Fitters want to see at a glance whether a robot's forearm is turned to its zero position; the exact setting is done with a gauge. The mark rides on a hub that turns 200° each way. The hub has a flat 115 mm below its axis with two M5 threads, 14 mm apart across the axis. Taking the line through those threads as datum, a fixed lug starts 62 mm to the rear. It has a V notch 8 mm wide in its underside, which lies 144 mm from the axis. A reducer's flange begins 24 mm to the rear of the threads, and the flat ends 17 mm ahead of them. There is no load beyond knocks and oil mist. One goes on each of 300 robots a year.

The mark and the notch are read from below, so the mark has to stand out past the lug and end in something narrow. An angle of 3 mm DC01 sheet does this with one bend. It is laser cut, bent and powder coated, and needs no tooling at 300 a year.

The foot is 26 mm square and reaches 16 mm ahead of the screws and 10 mm behind them, so it stays on the flat and 14 mm clear of the reducer. The upright is at the front edge and 42 mm high. That puts its tip 157 mm from the axis, 13 mm beyond the lug's underside.

The upper 24 mm taper from 26 mm to a tip 4 mm wide, half the width of the notch. An error of 2 mm at the tip is 0.7°, enough for a glance. The screw holes lie 3 mm off the middle, away from the bend.

The part in CadQuery (millimetres):

```python
"""Zero mark. Shows the forearm's zero at a glance, against the notch in the fixed lug; a gauge sets it exactly.

The origin is the middle of the foot's face on the flat, 3 mm ahead of the line through the threads.
y runs to the rear, and z away from the hub's axis, which is down when the forearm is at zero.
"""

import cadquery as cq

CLEAR = {3: 3.4, 4: 4.5, 5: 5.5, 6: 6.6, 8: 9, 10: 11, 12: 13.5, 14: 15.5}  # ISO 273, medium
ZERO_MARK = (26, 26, 42)
ZERO_MARK_SCREWS = [(-7, 3), (7, 3)]
BRACKET_THICK = 3


def folded(long, high, wide):
    """A bent strip with a foot and an upright, BRACKET_THICK thick, with an inside radius of one thickness."""
    t = BRACKET_THICK
    front, rear = -long / 2, long / 2
    return (
        cq.Workplane("YZ")
        .moveTo(rear, 0)
        .lineTo(rear, t)
        .lineTo(front + 2 * t, t)
        .tangentArcPoint((front + t, 2 * t), relative=False)
        .lineTo(front + t, high)
        .lineTo(front, high)
        .lineTo(front, 2 * t)
        .tangentArcPoint((front + 2 * t, 0), relative=False)
        .close()
        .extrude(wide / 2, both=True)
    )


def pointer(high):
    half = ZERO_MARK[0] / 2
    return cq.Workplane("XZ").polyline(
        [(-half, 0), (half, 0), (half, high - 24), (2, high), (-2, high), (-half, high - 24)]
    ).close()


wide, long, high = ZERO_MARK
mark = folded(long, high, wide).intersect(pointer(high).extrude(long, both=True))

# Screw holes
mark = (
    mark.copyWorkplane(cq.Workplane("XY", origin=(0, 0, BRACKET_THICK)))
    .pushPoints(ZERO_MARK_SCREWS)
    .hole(CLEAR[5], BRACKET_THICK)
)

result = mark
```
